The robot grips its tool by this part. Datum: the lock's axis, z = 0 on the coupling face, up towards the robot.

- Twelve 6 mm balls close in beneath its head, with their centres at radius 16.5 and z = 15.2, and pull up at 45 degrees. Total pull: 10.4 kN.
- The head may be 31 mm across and reach z = 23.
- It sits in a steel sleeve: seat at z = -6, 20 mm bore to -14, then a 17 mm hexagonal hole to -30.
- An aluminium floor follows, with a 13 mm hole, then a captive M12 nut from z = -37 to -49. Nothing may pass z = -50.
- Fitted and removed from above with 90 N m; the joint must not open under load.
- A 20 mm sensor target, 5 mm deep at its rim with a 13 mm stem 9 mm long overall, is pressed flush into the top.
- 400 are needed a year.

Each ball presses with 10.4 / 12 / sin 45° = 1.23 kN on a very small spot, so the race must be hard and smooth. I turn the boss from 16MnCr5, case-harden head and race, grind the race, and leave the stud tough.

The race has a radius of 3.2 mm, just over the ball's 3 mm, which spreads the contact. It is 2 mm deep, from the 31 mm head to a 27 mm neck.

A 28 mm foot rests on the sleeve, a 19.96 mm pilot centres it, and the M12 stud ends at z = -49.7, so it reaches right through the nut. The stud is the weakest section. I estimate that 90 N m preloads it with 42 kN at most, or 500 MPa over 84 mm², and that 24 kN or more remains, so the joint stays shut; this is to be tested. A 1.5 mm fillet eases the stud's root.

The top has the 20 mm recess for the target, and a broached 14 mm hexagon under it for the key.

The model, in build123d:

```python
"""Locking boss."""

from math import radians, tan
from build123d import *

SLEEVE_FLOOR = 6
BOSS_D, BOSS_H, RECESS_D, RECESS_DEPTH = 31, 23, 20, 5
SOCKET_AF = 14
SOCKET_CORNER, SOCKET_DEPTH, SOCKET_PILOT, SOCKET_DRILL = 0.6, 13, 14.5, 15
FLANK_Z, NECK_D, NECK_Z, FOOT_D, RACE_R, RACE_ARC, RACE_RUN_OUT = 18, 27, 10, 28, 3.2, 65, 25
PILOT_D = 20
PILOT_END = 13
STUD_D = 12
STUD_FILLET = 1.5
STUD_END = 49.7
BOSS_PILOT = PILOT_D - 0.04
BOSS_HEAD = [(BOSS_D / 2 - 1, BOSS_H), (BOSS_D / 2, BOSS_H - 2), (BOSS_D / 2, FLANK_Z)]
BOSS_GROOVE = [(NECK_D / 2, FLANK_Z - (BOSS_D - NECK_D) / 2 / tan(radians(RACE_ARC)), RACE_R), (NECK_D / 2, NECK_Z, RACE_R),
               (FOOT_D / 2, NECK_Z - (FOOT_D - NECK_D) / 2 / tan(radians(RACE_RUN_OUT)))]
BOSS_TAIL = [(FOOT_D / 2, -SLEEVE_FLOOR), (BOSS_PILOT / 2, -SLEEVE_FLOOR, 0.5), (BOSS_PILOT / 2, 0.6 - PILOT_END),
             (BOSS_PILOT / 2 - 0.6, -PILOT_END), (STUD_D / 2, -PILOT_END, STUD_FILLET), (STUD_D / 2, 1.1 - STUD_END), (STUD_D / 2 - 1.1, -STUD_END)]
BOSS_RECESS = [(RECESS_D / 2 + 0.3, BOSS_H), (RECESS_D / 2, BOSS_H - 0.3), (RECESS_D / 2, BOSS_H - RECESS_DEPTH, 0.5),
               (SOCKET_PILOT / 2, BOSS_H - RECESS_DEPTH)]


def outline(points, plane=Plane.XY):
    """A polygon whose corners are rounded where they carry a third number."""
    with BuildSketch(plane) as sketch:
        with BuildLine():
            Polyline(*[p[:2] for p in points], close=True)
        make_face()
        for x, y, radius in (p for p in points if len(p) == 3):
            fillet(sketch.vertices().sort_by_distance((x, y, 0))[0], radius)
    return sketch.sketch


def section(points):
    return outline(points, Plane.XZ)


def point_length(d):
    """Length of a 118 degree drill point."""
    return d / 2 / tan(radians(59))


def drill_end(d, depth):
    return [(d / 2, -depth), (0, -depth - point_length(d))]


def socket_plan(across):
    with BuildSketch() as sketch:
        RegularPolygon(across / 2, 6, major_radius=False)
        fillet(sketch.vertices(), SOCKET_CORNER)
    return sketch.sketch


with BuildPart() as boss:
    inside = BOSS_RECESS + drill_end(SOCKET_PILOT, SOCKET_DRILL - BOSS_H)
    revolve(section(BOSS_HEAD + BOSS_GROOVE + BOSS_TAIL + [(0, -STUD_END)] + inside[::-1]), Axis.Z)
    extrude(Pos(0, 0, BOSS_H) * socket_plan(SOCKET_AF), -SOCKET_DEPTH, mode=Mode.SUBTRACT)

result = boss.part
```
